Each computer on our rack tray rests at its front on a steel rib and further back on one small support, which is what I need from you. It should keep the machine from creeping and stop it buzzing against the steel.

The support sits in a rounded hole, 11 x 7 mm with 2 mm corners, in a painted steel floor 1.5 mm thick. Its top must be 3.5 mm above the floor, level with the rib. It goes in by hand from above, without tools or glue, and stays put when the machine is slid about 7 mm across it.

It bears 28 N at rest, its share of a 4 kg machine whose weight lies mid-length. Indoors, 8,000 a year.

Grip and damping ask for something soft, and fitting by hand asks for a snap, so this is one moulding in TPE. The head is 15 x 11 mm, which covers the hole by 2 mm all round, and 3.5 mm high. Only the ring round the hole rests on the floor, 88 mm². At 28 N it sees about 0.32 MPa, so it hardly sinks: about 0.2 mm in a TPE of 70 Shore A.

The stem fills the hole, which keeps the pad from shifting when the machine slides over it. Below the floor a bead stands out 0.4 mm on each side, then tapers at 20 degrees to lead the stem in. The stem is hollow with walls about 1.4 mm thick in the hole, 1.8 mm at the bead and 1.0 mm at the end, so it folds in under a thumb's push. The core runs on to half the head's height, which also evens out the wall thickness.

The mould parts under the head, and the bead is small and soft enough to strip off the tool. Two shallow grooves cross the top as a tread.

The model, in OpenSCAD:

```openscad
// Pad. Anti-slip pad, as high as the steel rib under the machine's front; its hollow stem snaps through the floor.

$fn = 96;

SHEET = 1.5;
PAD_HOLE = [11, 7, 2];  // length, width, corner radius
SEAT_H = 3.5;  // of the pads and the steel rib over the floor
PAD = [15, 11, 2];
TREAD_R = 0.3;
PAD_STEM = 3.5;
PAD_WALL = 1.3;
BEAD = 0.4;
eps = 0.01;

// Rounded block on z = 0 that narrows upwards by taper degrees; lead extends it below z = 0
module rounded(size, h, taper = 0, lead = 0) {
    r = size[2];
    hull()
        for (x = [-1, 1], y = [-1, 1])
            translate([x * (size[0] / 2 - r), y * (size[1] / 2 - r), -lead])
                cylinder(h = h + lead, r1 = r + lead * tan(taper), r2 = r - h * tan(taper));
}

module stem() {
    translate([0, 0, -SHEET])
        rounded(PAD_HOLE, SHEET + eps, lead = eps);
}

module bead() {
    translate([0, 0, -SHEET])
        mirror([0, 0, 1])
            rounded(PAD_HOLE + [2 * BEAD, 2 * BEAD, BEAD], PAD_STEM - SHEET, taper = 20);
}

module hollow() {
    translate([0, 0, -PAD_STEM])
        rounded([PAD_HOLE[0] - 2 * PAD_WALL, PAD_HOLE[1] - 2 * PAD_WALL, 1],
                PAD_STEM + SEAT_H / 2, taper = 2, lead = eps);
}

module tread() {
    translate([0, 0, SEAT_H]) {
        rotate([0, 90, 0])
            cylinder(h = PAD[0], r = TREAD_R, center = true);
        rotate([90, 0, 0])
            cylinder(h = PAD[1], r = TREAD_R, center = true);
    }
}

difference() {
    union() {
        rounded(PAD, SEAT_H, taper = 3);
        stem();
        bead();
    }
    hollow();
    tread();
}
```
